Cover the knee drive on the outer side of a shopping robot's leg. Datum: the knee's axis on the leg's flat outer face, x toward the wheel.
- The drive, 70 mm across, stands 23 mm out of the face. Its collar, 81.5 mm across, stands 9 mm out, or 12 with its screw heads. Its leads loop up to 38.5 mm.
- The hollow to be closed is R47.5 round the axis and R32.5 round x 96, with common tangents. It also holds the wheel's lead, whose channel, 16 mm wide and 23 deep, runs on under the tyre to x 156, open in the face.
- M3 threads in the face: (62, ±33) and (119, ±17).
- The tyre's edge comes to x 135; the tyre lies between 1 and 27.5 mm above the face. Where the cover stands tall, leave 25 mm for a finger.
- Stay within 46 mm of the face, behind the handle's line.

It meets shoes, sun, rain and grit. Left and right legs should share one piece. Four a robot, 200 a year.

Two needs conflict here: height over the drive, and finger room before the tyre. So the cover is a dome on a flat base that runs on alone.

The base is 2.5 thick, R52 round the axis and R37 round x 96, so it laps 4.5 mm over the hollow's edge. Its tail roofs the wheel's lead and ends at x 133, 2 short of the tyre. Beyond it the lead's channel runs on for 23 mm, where the tyre, 1 mm above the face, leaves no room for a roof; left open, it would let grit and water past the cover into the hollow. So a plug of closed-cell foam is asked of the leg's designer: 16 wide, 23 deep and 10 long, slit from its underside for the lead, and glued into the channel from x 128 to 138, flush with the face. It goes in once the lead is laid and before the wheel goes on. The cover's tail laps at least 4 mm over it. Until the leg has this plug, the cover as drawn doesn't close the hollow to grit and water. The dome ends at x 108, which leaves 27 mm for a finger. It is 42 high with a 2.4 mm roof, so 39.6 inside clear the leads.

At 200 a year of one shape, injection moulding in an aluminium tool pays, and ASA stands sunlight. The dome narrows upward and releases by itself; the screw wells have 1° of draft. The wells beside the dome open sideways, so the screw heads sit on the base there too. The piece is symmetrical about x, so it fits both sides.

The model, in build123d:

```python
"""Knee cover. A dome over the knee's drive, on a flat base whose tail roofs the wheel's lead and ends 2 short of the tyre."""

import math
from build123d import *

SHANK_EARS = [(62, 33), (62, -33), (119, 17), (119, -17)]
KNEE_COVER_BASE = (52, 96, 37)  # radius, tail's centre and radius
KNEE_COVER = [(0, 51, 70, 38), (13, 50, 66, 36), (27, 47, 56, 32), (37, 41, 44, 26), (42, 32, 34, 18)]  # height, then as the base; the dome ends 27 short of the tyre, and a finger needs 25
COVER_WALL = 2
COVER_SEAT = 2.5
HEAD_WELL_R = 3.1
DRAFT = 1
EAR_R = 5
CLEAR = {2: 2.4, 3: 3.4, 4: 4.5, 5: 5.5, 6: 6.6, 8: 9}


def polar(r, angle):
    return r * math.cos(math.radians(angle)), r * math.sin(math.radians(angle))


def holes(points, d, z0, z1, plane=Plane.XY):
    for x, y in points:
        add(Solid.make_cylinder(d / 2, abs(z1 - z0), Plane(plane.from_local_coords((x, y, min(z0, z1))), z_dir=plane.z_dir)), mode=Mode.SUBTRACT)


def egg(r0, x1, r1, z=0):
    """Two circles, at the origin and at x1, with their common tangents."""
    angle = math.degrees(math.acos((r0 - r1) / x1))
    (a, b), (c, d) = polar(r0, angle), polar(r1, angle)
    with BuildSketch(Plane.XY.offset(z)) as sketch:
        with BuildLine():
            ThreePointArc((a, b), (-r0, 0), (a, -b))
            Line((a, -b), (x1 + c, -d))
            ThreePointArc((x1 + c, -d), (x1 + r1, 0), (x1 + c, d))
            Line((x1 + c, d), (a, b))
        make_face()
    return sketch.sketch


def shank_ears(r=EAR_R, z=0):
    """Ears for the knee cover's screws, which run out into the wall."""
    with BuildSketch(Plane.XY.offset(z)) as ears:
        for x, y in SHANK_EARS:
            SlotCenterPoint((x + 6 * (x > KNEE_COVER_BASE[1]), y + math.copysign(10, y)), (x, y), 2 * r)
    return ears.sketch


def knee_cover_body(wall):
    top = KNEE_COVER[-1][0]
    with BuildPart() as body:
        loft([egg(r0 - wall, x1, r1 - wall, z - wall * z / top) for z, r0, x1, r1 in KNEE_COVER])
    return body.part


top = KNEE_COVER[-1][0]
with BuildPart() as room:
    add(knee_cover_body(COVER_WALL + 0.4))
    extrude(shank_ears(), amount=top, dir=(0, 0, 1), taper=-DRAFT, mode=Mode.SUBTRACT)
with BuildPart() as cover:
    extrude(egg(*KNEE_COVER_BASE), amount=COVER_SEAT, dir=(0, 0, 1))
    add(knee_cover_body(0))
    add(room.part, mode=Mode.SUBTRACT)
    extrude(shank_ears(HEAD_WELL_R, COVER_SEAT), amount=top, dir=(0, 0, 1), taper=-DRAFT, mode=Mode.SUBTRACT)
    holes(SHANK_EARS, CLEAR[3], 0, COVER_SEAT)

result = cover.part
```
